- Needed: 2,000,000 a year, for a cheap, sterile, single-use culture flask.
- Closes the flask's open tray for good and leak-tight, with nothing harmful to cells. Light for the microscope shines through it.
- Datum (mm): x from the middle, y from the rear end, z up from the tray's flange.
- Flange: polystyrene, six-sided, 44.4 wide, 59.6 long, shoulders turning in 30° from y 42, corners of radius 6. The open span inside is 38.6 wide.
- Groove in the flange: 0.8 wide at the mouth, 0.6 at the floor, 0.5 deep; its middle runs 2.1 inside the sides, from y 1.3 to y 58.8.
- A like flask stacks on top and must not slide off. Its foot is 37.1 wide, from y 4.6 to y 55.7, with sides parallel to the flange's.
- The cap's skirt turns just beyond y 62; stay clear of it.
- A thumb may press the middle with 50 N.

Glue is out, so this is a weld, and a weld wants the flange's own material: polystyrene, injection moulded as a flat plate that also gives a clear window.

A tongue 0.6 mm wide and 0.4 mm high locates the lid in the groove with 0.1 mm a side at the mouth. On its tip a 0.35 mm ridge, 0.05 mm wide at the crest, concentrates the ultrasonic energy. Together they are 0.25 mm taller than the groove is deep, and that much melts.

Thickness comes from the thumb. At 1.5 mm, over the 38.6 mm span with simply supported edges, 50 N on a 10 mm patch gives about 32 MPa; polystyrene breaks near 45.

On the outer face a rim 0.8 mm high follows the foot of the flask above, 0.3 mm clear of it at the base. It stops sliding, but only weight holds the stack down. The plate ends at y 60.1, short of the cap.

The model, in CadQuery:

```python
"""Lid."""

import math
import cadquery as cq


def tan(degrees):
    return math.tan(math.radians(degrees))


LENGTH, WIDTH, CORNER_R = 60.1, 44.4, 6  # outline of the lid; insets count from it
KNEE_Y, SHOULDER_ANGLE, BROW = 42, 30, 0.7  # the lid is longer by the brow at the neck
TRAY_H, DRAFT = 23.9, 5
CANT, LEAST_DRAFT = 8, 1
WALL = 1.3
FLANGE_T, FLANGE_W = 1.4, 1.7
EDGE_R = 0.3
BLEND_R = 0.35
FOOT_H = 0.5
COLLAR_Y = 59.8
COLLAR_T = 1.5
LID_T, LID_DRAFT, RIM_H, RIM_W, RIM_TIP, STACK_PLAY = 1.5, 2, 0.8, 1.2, 0.9, 0.3
WELD_INSET = 2.1
TONGUE = (0.6, 0.4, 0.5)  # root, height and tip of the tongue that locates the lid
RIDGE = (0.4, 0.35, 0.05)  # root, height and crest of the energy director on the tongue
LEAN = CANT + LEAST_DRAFT
FLANGE_Z, FLOOR_Z = TRAY_H - FLANGE_T, FOOT_H + WALL
MID_Z = (FLOOR_Z + TRAY_H) / 2
BAY_Y = COLLAR_Y - FLANGE_T * tan(LEAN) - COLLAR_T  # the bay's end, in the flange's face


def down(z):
    """The level plane at z, facing down."""
    return cq.Plane(origin=(0, 0, z), xDir=(-1, 0, 0), normal=(0, 0, -1))


def wall_inset(z):
    """How far the tray's outer face lies inside the outline at height z."""
    return FLANGE_W + (FLANGE_Z - z) * tan(DRAFT)


def rear_shift(z):
    """How much further in the rear wall lies at height z; it leans about the middle of the room."""
    return (MID_Z - z) * (tan(LEAN) - tan(DRAFT))


def outline(inset=0, rear=0, end=LENGTH - BROW):
    """The six-sided plan with round corners, from y = rear to end, less an inset all round."""
    half = WIDTH / 2 - inset
    knee = KNEE_Y - inset * tan(SHOULDER_ANGLE / 2)
    front = half - (end - inset - knee) * tan(SHOULDER_ANGLE)
    side = [(half, rear + inset), (half, knee), (front, end - inset)]
    points = side + [(-x, y) for x, y in reversed(side)]
    return cq.Sketch().polygon(points + points[:1]).vertices().fillet(CORNER_R - inset)


def ring(plane, inset, width, height, tip, **ends):
    """A ridge that follows the outline; inset is its middle, width its root and tip its crest."""
    taper = math.degrees(math.atan((width - tip) / 2 / height))
    outer = cq.Workplane(plane).placeSketch(outline(inset - width / 2, **ends)).extrude(height, taper=taper)
    inner = cq.Workplane(plane).placeSketch(outline(inset + width / 2, **ends)).extrude(height, taper=-taper)
    return outer.cut(inner)


def weld_ring(z, section):
    """A ring that hangs from height z along the weld, over the walls and round the collar's bay."""
    return ring(down(z), WELD_INSET, *section, rear=rear_shift(TRAY_H), end=BAY_Y + COLLAR_T / 2 + WELD_INSET)


lid = (
    cq.Workplane("XY")
    .placeSketch(outline(end=LENGTH))
    .extrude(LID_T, taper=LID_DRAFT)
    .faces(">Z")
    .edges()
    .fillet(EDGE_R)
)

# Stacking rim: the foot of a like flask stands inside it
rim = ring(
    cq.Plane.XY((0, 0, LID_T)),
    wall_inset(0) - STACK_PLAY - RIM_W / 2,
    RIM_W,
    RIM_H,
    RIM_TIP,
    rear=rear_shift(0),
)
lid = lid.union(rim).faces(">Z").edges().fillet(EDGE_R)
# Both feet of the rim, but not the lid's own edge
lid = (
    lid.faces("|Z")
    .faces(">Z[-2]")
    .wires()
    .filter(lambda w: w.BoundingBox().xlen < WIDTH - 2 * FLANGE_W)
    .edges()
    .fillet(BLEND_R)
)

# Locating tongue and weld ridge
lid = lid.union(weld_ring(0, TONGUE)).union(weld_ring(-TONGUE[1], RIDGE))

result = lid
```
